Outer plate of a tracked robot's side. It carries the outer bearings of both track axles and closes the battery bay. Datum: midway between the axles, on the line through them.

- Bearing housings: 72 mm spigots at 247.65 mm either side, each loaded radially by up to 2 kN and held by six M4 screws on an 82 mm circle.
- Bulkheads, 8 mm thick, butt against the inner face at 168 mm either side, reaching 47 mm above and below the line.
- The bay's floor presses its 30 mm wide tenons up against the plate at 52 mm either side; its upper face is 47 mm below the line. A stair's edge can put 0.5 kN on one tenon: 60% of the weight of robot and payload, 82 kg, when one track carries it all.
- A battery 165 mm long and 55 mm high is lifted over a tray edge 23 mm below the line and drawn out through the plate.
- A motor of 62 mm diameter is drawn out 122.3 mm to one side, 12 mm below the line.
- A thin cover closes the bay.
- Cleats pass 73 mm from the line, and a stair's edge can push them 7 mm closer.
- Four a year, the same part left and right.

This is a flat part with a few accurate bores, so it is laser-cut from 8 mm 6061 and only the bearing bores, countersinks, threads and broken edges are machined. The outline is a 603 x 108 mm slot shape, which stays clear of the cleats even when a stair lifts them.

The door is 310 x 69 mm. Its top edge is at +39 mm, and the lifted battery reaches -23 + 55 = +32 mm, so it passes with 7 mm to spare. A 64 mm circle cut into the door's lower edge lets the motor out.

That circle and the cover's threads leave the smallest section, about 21 mm of height in two strips. The tracks press the axles together with up to 2 kN: 2,000 / (21 x 8) = 12 MPa.

The tenons load the plate harder, because they bend the strip under the door. Taken as a beam of 310 mm on free ends, with 500 N at 103 mm from one end, it sees 500 x 207 / 310 x 103 = 34,400 N mm. Above the notch it is 17 mm high, and the M3 thread leaves a section modulus of about 269 mm³: 34,400 / 269 = 128 MPa. With 9 MPa there from the axles this makes 137 MPa, half the 276 MPa at which 6061-T6 yields, so the plate holds in that temper.

Notches 31 mm wide take the tenons, with an M3 thread above each. Four countersunk M5 screws hold the bulkheads, and six M4 threads the cover.

CAD program (CadQuery, mm):

```python
"""Side frame."""

from math import cos, radians, sin
import cadquery as cq


def circle_of(count, across, start=0):
    return [(across / 2 * cos(radians(start + 360 * k / count)), across / 2 * sin(radians(start + 360 * k / count))) for k in range(count)]


def grid(xs, ys):
    return [(x, y) for x in xs for y in ys]


def both(*values):
    return [s * v for v in values for s in (-1, 1)]


def shifted(points, dx, dy=0):
    return [(x + dx, y + dy) for x, y in points]


CLEARANCE = {3: 3.4, 4: 4.5, 5: 5.5, 6: 6.6, 8: 9}
TAP_DEPTH = {3: 9, 4: 12, 5: 14, 6: 18, 8: 24}
SINK = 2.24  # ISO 10642 head, in diameters
LEAD_IN = 0.4
PITCH = 12.7
TRACK_TEETH = 32
MAIN_LINKS = 110
AXLE_X = (MAIN_LINKS - TRACK_TEETH) * PITCH / 4
FRAME_T = 8
FRAME_R = 54
BULKHEAD_X = 168
BULKHEAD_Y = 47
TENONS_X, TENON_W = both(52), 30  # the bay's floor bears on this plate by its tenons here
DOOR = (both(155), (-30, 39))
BULKHEAD_SCREWS = grid(both(BULKHEAD_X), both(28))
PANEL_SCREWS = grid((-138, 0, 138), both(46))
HOUSING_D = 72
HOUSING_SCREWS = circle_of(6, 82)
MOTOR_AT = (122.3, -12)
MOTOR_D = 62


def top(body):
    return body.faces(">Z").workplane(origin=(0, 0, FRAME_T))


def seat(body, points, d):
    """A bored or reamed H7 hole with its lead-in."""
    return top(body).pushPoints(points).cskHole(d, d + 2 * LEAD_IN, 90)


def sink(body, points, m):
    return top(body).pushPoints(points).cskHole(CLEARANCE[m], SINK * m, 90)


def window(xs, ys, radius):
    return (
        cq.Workplane("XY")
        .center(sum(xs) / 2, sum(ys) / 2)
        .rect(abs(xs[1] - xs[0]), abs(ys[1] - ys[0]))
        .extrude(FRAME_T)
        .edges("|Z")
        .fillet(radius)
    )


tenon_notches = (
    cq.Workplane("XY")
    .pushPoints(grid(TENONS_X, [-BULKHEAD_Y - FRAME_R / 2]))
    .rect(TENON_W + 1, FRAME_R)
    .extrude(FRAME_T)
)

# the other side's motor is drawn out here
motor_opening = (
    cq.Workplane("XY")
    .center(-MOTOR_AT[0], MOTOR_AT[1])
    .circle(MOTOR_D / 2 + 1)
    .extrude(FRAME_T)
)

tenon_taps = (
    cq.Workplane("XZ", origin=(0, -BULKHEAD_Y, FRAME_T / 2))
    .pushPoints([(x, 0) for x in TENONS_X])
    .circle(3 / 2)
    .extrude(-TAP_DEPTH[3])
)

frame = (
    cq.Workplane("XY")
    .slot2D(2 * AXLE_X + 2 * FRAME_R, 2 * FRAME_R)
    .extrude(FRAME_T)
    .cut(window(*DOOR, 10))
    .cut(tenon_notches)
    .cut(motor_opening)
)
frame = seat(frame, grid(both(AXLE_X), [0]), HOUSING_D)
frame = (
    top(frame)
    .pushPoints(shifted(HOUSING_SCREWS, -AXLE_X) + shifted(HOUSING_SCREWS, AXLE_X) + PANEL_SCREWS)
    .hole(4)
)
frame = sink(frame, BULKHEAD_SCREWS, 5)
frame = frame.cut(tenon_taps)

result = frame
```
